This is the rotating top of a drone's outrunner motor. It joins magnet ring, shaft and propeller. 12,000 are needed a year.

Heights count down from its top face, on the motor's axis.
- Shaft: 6.03 mm at the joint, with a 7 mm head resting on the top face.
- Upper bearing: its inner ring, 8.2 mm outside, begins at 7 mm and locates the part.
- Steel magnet ring: bore 54.4 H7 with a 0.5 mm chamfer at its upper end, outside 57 mm, upper face at 3.5 mm. The magnets in its bore begin at 6.5 mm.
- Propeller hub: sits on the top face; two M3 screws, 12 mm apart, reach 6 mm down.
- Still parts below: winding from radius 16.7 to 23.6 mm, up to 5 mm; a 17 mm post up to 7 mm.
- Load: 0.9 N m and 39 N of lift at 5,900 rpm.
- It must draw cooling air up through the winding, and keep rain from falling straight in.
- Air from -10 to 40 °C.

Ring and shaft must run true to each other, so the bell is turned from 6061-T6 bar with skirt and bore in one chucking.

The ring is pressed on a 2.8 mm skirt with 0.09 mm of interference. Aluminium shrinks more than steel: from 20 to -10 °C that costs 11e-6 × 54.4 × 30 = 0.018 mm. A ring at the top of H7 costs another 0.03 mm, so about 0.04 mm remains, less the skirt's own tolerance. The grip in the cold is still to be tested.

The top stays closed, 1.5 mm thick, against rain. Under it, eight milled slots, 10 mm wide inside and about 18 mm at the rim, leave vanes between them and open through the rim, 2 mm high, just over the magnet ring. The bell is thus its own fan. The slots stop high enough to leave the skirt's lower 2.3 mm unbroken.

A 19 mm boss gives the two M3 threads 6.3 mm of metal. Around it the underside is relieved to 3.3 mm, which clears the winding by 1.7 mm.

The part in CadQuery (millimetres):

```python
"""Motor bell. Its top face lies on z = 0 and z points up, so that the brief's heights are negative here. POD_TOP, RING_Z and BELL_TOP count up from the axis of the arm's tube, 32 below the top face."""

import cadquery as cq

POD_TOP = 11
MOTOR_D = 57
POST_H = 14
SHAFT_D = 6
RING_Z, RING_H, RING_BORE = 15.5, 13, 54.4
BELL_TOP, BELL_T, BELL_HUB_D, BELL_POCKET_D = 32, 1.5, 19, 50.5
BELL_SKIRT, RING_PRESS = 2.8, 0.09
SKIRT_ROOT_R = 0.4
FAN_SLOTS, FAN_SLOT_W, FAN_FROM, VANE_H = 8, 10, 16, 1.8  # the fan under the bell's closed top
FAN_SAW_D, FAN_SAW_W, FAN_SAW_AT = 20, 2.5, 31.5  # the saw that opens each slot through the rim, over the skirt, and where its centre stops
HUB_HOLES = 6


def oblong(x0, x1, y0, y1):
    return [(x0, y0), (x1, y0), (x1, y1), (x0, y1)]


def turned(profile):
    """A body of revolution about Z, from its (radius, z) outline."""
    return cq.Workplane("XZ").polyline(profile).close().revolve(360, (0, 0, 0), (0, 1, 0))


BELL_Z = RING_Z + RING_H - BELL_TOP  # the ring's top, from the bell's
BELL_FOOT = POD_TOP + POST_H - BELL_TOP  # where it bears on the upper bearing's inner ring
SKIRT_R = (RING_BORE + RING_PRESS) / 2
BELL_OUTSIDE = [(MOTOR_D / 2 - 1.8, 0), (MOTOR_D / 2 - 0.3, -0.6), (MOTOR_D / 2, -0.9), (MOTOR_D / 2, BELL_Z + 0.3), (MOTOR_D / 2 - 0.3, BELL_Z)]
BELL_INSIDE = [(SKIRT_R, BELL_Z), (SKIRT_R, BELL_Z - BELL_SKIRT + 0.3), (SKIRT_R - 0.3, BELL_Z - BELL_SKIRT), (4.4, BELL_Z - BELL_SKIRT), (4, BELL_FOOT)]
FAN_TO = (BELL_POCKET_D - FAN_SLOT_W) / 2 - 0.5

bell = turned([(SHAFT_D / 2, -0.3), (SHAFT_D / 2 + 0.3, 0), *BELL_OUTSIDE, *BELL_INSIDE, (SHAFT_D / 2, BELL_FOOT)])
bell = (
    bell.edges()
    .filter(lambda e: e.geomType() == "CIRCLE" and abs(e.Center().z - BELL_Z) < 0.01 and abs(e.radius() - SKIRT_R) < 0.01)
    .fillet(SKIRT_ROOT_R)
)
bell = bell.cut(turned(oblong(BELL_HUB_D / 2, BELL_POCKET_D / 2, BELL_FOOT, -BELL_T - VANE_H)))  # clears the winding

# the fan draws air in over the base, up between the coils and out through the rim
fan = cq.Workplane("XY", origin=(0, 0, -BELL_T))
slots = (
    fan.polarArray((FAN_FROM + FAN_TO) / 2, 0, 360, FAN_SLOTS)
    .slot2D(FAN_TO - FAN_FROM + FAN_SLOT_W, FAN_SLOT_W)
    .extrude(-FAN_SAW_W)
)
saws = fan.polarArray(FAN_SAW_AT, 0, 360, FAN_SLOTS).circle(FAN_SAW_D / 2).extrude(-FAN_SAW_W)
bell = bell.cut(slots.union(saws))

bell = (
    bell.copyWorkplane(cq.Workplane("XY"))
    .pushPoints([(0, HUB_HOLES), (0, -HUB_HOLES)])
    .hole(3)  # tapped M3
)

result = bell
```
